Between a robot's hollow arm and its wrist sits a plate that carries a motor and two pinion shafts. Depths run back from its front joint with the wrist housing, 258 mm across. Angles run anticlockwise from one pinion shaft, seen from the front. The arm's end face lies at 65, with a 214 mm bore and an 8 mm dowel on radius 118 at 97.5 degrees. Twelve M8 screws on a 236 mm circle, from 15 degrees, clamp housing, plate and arm together; two 8 mm pins on a 200 mm circle, at 60 and 240 degrees, locate the housing. The motor comes from behind: pilot 110, four M8 on 145, flange 130 square, and a coupling 38 mm thick that reaches 58 past its face. On the axis, a 68 x 12 bearing ends flush with the front and must float. At 88 mm either side run 20 mm pinion shafts, driven from behind by 34 mm hubs that end at 72, and loaded with 960 N up to 34 ahead of the front. Oil lies in front only. 200 a year.

Each pinion overhangs, so its shaft needs two bearings well apart, and the coupling needs depth too. An 85 mm plate gives both. The 42 mm bearings sit 53 mm apart, and the front one carries 960 x 93 / 53 = 1,680 N at peak, which a 6004 bears easily.

I turn the plate from 6061-T6, light at the end of a long arm, and bore the pinion seats on the mill. A spigot of 213.96 x 20 mm centres it in the arm. Behind each front bearing is a 35 mm seat for a lip seal, which keeps the oil forward. The middle has no such seat: oil can creep past the floating ring and through the 56 mm bore to the motor. So I order the motor with a lip seal on its 20 mm shaft, greased before the motor goes on, and put its flange on with sealant, which has a land 9 mm wide round the pilot. The bore may then hold some oil, but the motor shuts it off from the arm.

The motor's threads lie at 45 degrees. Its flat sides then end 65 mm from the axis, just inside the pinion rooms, which begin at 66. A 56 mm bore clears the coupling. The middle bearing's seat is 12.5 mm deep, half a millimetre more than the ring, so that the ring can float.

The part in build123d (millimetres):

```python
"""Gear plate. z = 0 is its rear face, which carries the motor; z rises to the front joint at 85. x runs through both pinion shafts."""

import math
from dataclasses import dataclass
from build123d import *

@dataclass(frozen=True, eq=False)
class Holes:
    """Like holes that start on a plane, whose normal points at the drill."""
    plane: Plane
    spots: list
    d: float
    depth: float
    kind: str = "drill"  # drill, tap or ream
    blind: bool = False
    sink: tuple = None  # counterbore or spot face: diameter, height above the plane

    @property
    def places(self):
        return [self.plane.location * Pos(*spot) for spot in self.spots]


@dataclass(frozen=True, eq=False)
class Seat:
    """A round face, bore or spigot, cut down to its plane. A fit has a finishing cut and a lead-in."""
    plane: Plane
    d: float
    depth: float
    island: float = 0
    fit: bool = False
    root: float = 0  # radius at the island's foot


@dataclass(frozen=True, eq=False)
class Scallops:
    """Seats for screw heads behind a round flange. A disc cutter of diameter d goes in from outside to each spot."""
    plane: Plane
    spots: list
    d: float
    depth: float


@dataclass(frozen=True, eq=False)
class Land:
    """An oblong face or pocket, cut down to its plane."""
    plane: Plane
    length: float
    width: float
    depth: float
    corner: float = 11


class Rim(Land):
    """An oblong that is left standing in its block."""


@dataclass(frozen=True)
class Gear:
    """Involute teeth, of a gear or a spline."""
    module: float
    teeth: int
    width: float = 0
    shift: float = 0
    backlash: float = 0.08  # after honing

    @property
    def r(self):
        return self.module * self.teeth / 2

    @property
    def tip(self):
        return round(self.r + self.module * (1 + self.shift), 6)

    @property
    def root(self):
        return self.tip - 2.25 * self.module

    @property
    def bore(self):
        """Of a spline's hub, before it is broached."""
        return round(2 * self.tip - 3 * self.module, 6)


@dataclass(frozen=True)
class Key:
    """DIN 6885, with the depths of its ways in shaft and hub."""
    width: float
    height: float
    length: float
    in_shaft: float
    in_hub: float
    form: str = "A"  # B has square ends, and bears on its whole length

    @property
    def seat(self):
        return self.length if self.form == "A" else self.length + self.width + 3


@dataclass(frozen=True)
class Bearing:
    name: str
    bore: float
    d: float
    width: float


@dataclass(frozen=True)
class Motor:
    name: str
    flange: float
    body: float
    length: float
    pilot: float
    circle: float
    screw: int
    shaft: float
    shaft_length: float
    centre_thread: int
    key: Key
    rated: float
    peak: float
    kg: float
    socket: int  # the thread of its power socket


X, Y, Z = Vector(1, 0, 0), Vector(0, 1, 0), Vector(0, 0, 1)


def facing(normal, x=0, y=0, z=0, turn=0):
    plane = Plane((x, y, z), x_dir=Y if abs(normal.X) > 0.9 else X, z_dir=normal)
    return Plane(plane.location * Rot(0, 0, turn))


def polar(r, angle):
    return r * math.cos(math.radians(angle)), r * math.sin(math.radians(angle))


def ring(circle, count, first=0):
    return [polar(circle / 2, first + k * 360 / count) for k in range(count)]


def pair(pitch):
    return [(-pitch / 2, 0), (pitch / 2, 0)]


def corners(length, width):
    return [(u * length / 2, v * width / 2) for u, v in ((1, 1), (-1, 1), (-1, -1), (1, -1))]


def tapped(plane, spots, d, depth, blind=True, sink=None):
    return Holes(plane, spots, d, depth, "tap", blind, sink)


def cleared(plane, spots, screw, depth, sunk=0):
    return Holes(plane, spots, CLEARANCE[screw], depth, sink=(HEAD_ROOM[screw], sunk) if sunk else None)


def dowelled(plane, spot, d):
    return Holes(plane, [spot], d, DOWEL[d] / 2 + 0.5, "ream", True)


PITCH = {3: 0.5, 4: 0.7, 5: 0.8, 6: 1, 8: 1.25, 10: 1.5, 12: 1.75, 14: 1.5, 16: 2, 18: 1.5, 20: 2.5, 23: 1, 24: 3}  # M14, M18 and M23 are the fine threads of plugs
CLEARANCE = {3: 3.2, 4: 4.5, 5: 5.5, 6: 6.6, 8: 9, 10: 11, 12: 13.5, 16: 17.5, 20: 22, 24: 26}
HEAD_ROOM = {5: 10, 6: 11, 8: 15, 10: 18, 12: 20, 16: 26, 24: 48}
DOWEL = {8: 16, 12: 28}  # lengths of those that lie half in each face
LEAD = 0.6  # lead-in chamfer
SLIP = 0.04  # pins, spigots and pilots that slide in are so much under size
N7 = 0.025
KEY_6 = Key(6, 6, 25, 3.5, 2.8)
B6004 = Bearing("6004", 20, 42, 12)
B6909 = Bearing("6909", 45, 68, 12)
WRIST_MOTOR = Motor("AC servo motor 400 V 2 kW, 8 N m and 5.7 A at rest, up to 4500 rpm, with 24 V brake, resolver and a lip seal on its shaft", 130, 126, 235, 110, 145, 8, 20, 40, 6, KEY_6, 8, 18, 10, 23)
WRIST_PINION, WRIST_WHEEL = Gear(2, 20, 18), Gear(2, 68, 18)
SHAFT_OFFSET = WRIST_PINION.r + WRIST_WHEEL.r
ARM_R = 129
ARM_CIRCLE, ARM_DOWEL = 236, 97.5  # the circle of the M8 screws, and the angle of the dowel in the arm's end face
PLATE_X = -750
HOUSING_X = -665
PLATE_PINS = ring(200, 2, 60)  # clear of the oil ports in the wrist housing
HOUSING_FLANGE = 35
HOUSING_SCREWS = cleared(facing(X, HOUSING_X + HOUSING_FLANGE), ring(ARM_CIRCLE, 12, 15), 8, HOUSING_FLANGE)
PLATE_SPIGOT = 20
PLATE_T = HOUSING_X - PLATE_X
EXTENSION_BORE = 214
PINION_SEAL = (20, 35, 7)


def turned(profile, plane=Plane.XY):
    """A solid of revolution about the plane's normal, from (radius, height) points."""
    outline = Face(Wire.make_polygon([(r, 0, z) for r, z in profile]))
    return plane * Solid.revolve(outline, 360, Axis.Z)


def rod(d, z0, z1, plane=Plane.XY, at=(0, 0)):
    return Solid.make_cylinder(d / 2, z1 - z0, Plane(plane.location * Pos(*at, z0)))


def outline(points, corner=0):
    face = Face(Wire.make_polygon(points))
    return face.fillet_2d(corner, face.vertices()) if corner else face


def oblong(length, width, corner=0):
    return outline(corners(length, width), corner)


def slab(face, z0, z1, plane=Plane.XY):
    return plane * Solid.extrude(Pos(0, 0, z0) * face, (0, 0, z1 - z0))


def hole_profile(holes):
    r, depth = holes.d / 2, holes.depth
    mouth = [(holes.sink[0] / 2, 0), (holes.sink[0] / 2, holes.sink[1]), (0, holes.sink[1])] if holes.sink else [(0, 0)]
    if not holes.blind or holes.d > 25:
        return [(0, -depth), (r, -depth), (r, 0), *mouth]
    core, run_out = (r - PITCH[holes.d] / 2, 2 * PITCH[holes.d]) if holes.kind == "tap" else (r - 0.1, 1) if holes.kind == "ream" else (r, 0)
    step = [(core, -depth), (r, -depth)] if run_out else []
    return [(0, -depth - run_out - core * math.tan(math.radians(20))), (core, -depth - run_out), *step, (r, 0), *mouth]


def seat_profile(seat):
    r, island, depth, lead = seat.d / 2, seat.island / 2, seat.depth, LEAD * seat.fit
    if island:
        return [(island, 0), (r, 0), (r, depth), (island - lead, depth), *[(island, depth - lead)] * seat.fit]
    return [(0, 0), (r, 0), *[(r, depth - lead)] * seat.fit, (r + lead, depth), (0, depth)]


def cutters(cut):
    """The metal that a machined feature takes away."""
    if isinstance(cut, Holes):
        return [turned(hole_profile(cut), Plane(place)) for place in cut.places]
    if isinstance(cut, Scallops):
        return [rod(cut.d, 0, cut.depth, cut.plane, spot) for spot in cut.spots]
    if isinstance(cut, Seat):
        room = turned(seat_profile(cut))
        foot = room.edges().filter_by(GeomType.CIRCLE).group_by(Axis.Z)[0].sort_by(SortBy.RADIUS)[:1]
        return [cut.plane * (room.fillet(cut.root, foot) if cut.root else room)]
    face = oblong(cut.length, cut.width, cut.corner)
    return [slab(oblong(2 * cut.length, 2 * cut.width).cut(face).face() if isinstance(cut, Rim) else face, 0, cut.depth, cut.plane)]


def remove(*solids):
    add(solids, mode=Mode.SUBTRACT)


def machine(*cuts):
    """Cuts faces, seats and wide holes into the part that is being built, then all other holes."""
    for cut in cuts:
        if not isinstance(cut, Holes) or cut.d > 25:
            remove(*cutters(cut))
    if holes := [solid for cut in cuts if isinstance(cut, Holes) and cut.d <= 25 for solid in cutters(cut)]:
        remove(*holes)


def stepped(bore, *steps, start=0):
    """The profile of (diameter, end) steps with lead-ins at both ends, round a plain bore."""
    points, z = [], start
    for d, end in steps:
        points, z = points + [(d / 2, z), (d / 2, end)], end
    (r0, z0), (r1, z1) = points[0], points[-1]
    inside = [(bore / 2 + LEAD, z1), (bore / 2, z1 - LEAD), (bore / 2, z0 + LEAD), (bore / 2 + LEAD, z0)] if bore else [(0, z1), (0, z0)]
    return [(r0 - LEAD, z0), (r0, z0 + LEAD), *points[1:-1], (r1, z1 - LEAD), (r1 - LEAD, z1), *inside]


def recessed(profile, d, depth):
    """The profile with a recess in its upper end, or with a negative depth in its lower end."""
    end, r = (max if depth > 0 else min)(z for _, z in profile), d / 2
    k = profile.index(min(p for p in profile if p[1] == end))
    inner = min(p[0] for p in profile)
    recess = [(r + LEAD, end), (r, end - math.copysign(LEAD, depth)), (r, end - depth), (inner, end - depth)]
    return profile[:k] + recess + profile[k + 1 + bool(inner):] if depth > 0 else profile[:k - bool(inner)] + recess[::-1]


def half_section(profile):
    return Plane.XZ * outline(profile)


def lathe_piece(profile, *cuts):
    with BuildPart() as piece:
        revolve(half_section(profile), Axis.Z)
        machine(*cuts)
    return piece.part


PLATE_PROFILE = recessed(recessed(stepped(56, (EXTENSION_BORE - SLIP, PLATE_SPIGOT), (2 * ARM_R, PLATE_T)), B6909.d, B6909.width + 0.5), WRIST_MOTOR.pilot, -5)
PLATE_RELIEF = (37, 1.5)  # only the outer rings of the rear bearings meet the plate
PLATE_CUTS = [
    *[Seat(facing(Z, x, z=PLATE_T - B6004.width), B6004.d - N7, B6004.width, fit=True) for x, _ in pair(2 * SHAFT_OFFSET)],
    *[Seat(facing(Z, x, z=PLATE_T - B6004.width - PINION_SEAL[2] - 1), PINION_SEAL[1], PINION_SEAL[2] + 1, fit=True) for x, _ in pair(2 * SHAFT_OFFSET)],
    *[Seat(facing(-Z, x, z=PLATE_SPIGOT + B6004.width), B6004.d - N7, PLATE_SPIGOT + B6004.width, fit=True) for x, _ in pair(2 * SHAFT_OFFSET)],
    *[Seat(facing(-Z, x, z=PLATE_SPIGOT + B6004.width + PLATE_RELIEF[1]), *PLATE_RELIEF) for x, _ in pair(2 * SHAFT_OFFSET)],
    Holes(facing(Z, z=PLATE_T), pair(2 * SHAFT_OFFSET), 25, PLATE_T - PLATE_SPIGOT - B6004.width),
    cleared(facing(Z, z=PLATE_T), HOUSING_SCREWS.spots, 8, PLATE_T - PLATE_SPIGOT),
    Holes(facing(Z, z=PLATE_T), PLATE_PINS, 8, 12, "ream", True),
    dowelled(facing(-Z, z=PLATE_SPIGOT), polar(ARM_CIRCLE / 2, -ARM_DOWEL), 8),
    tapped(facing(-Z), ring(WRIST_MOTOR.circle, 4, 45), 8, 19),  # the motor's flange goes on with sealant: oil can reach the middle bore
]

result = lathe_piece(PLATE_PROFILE, *PLATE_CUTS)
```
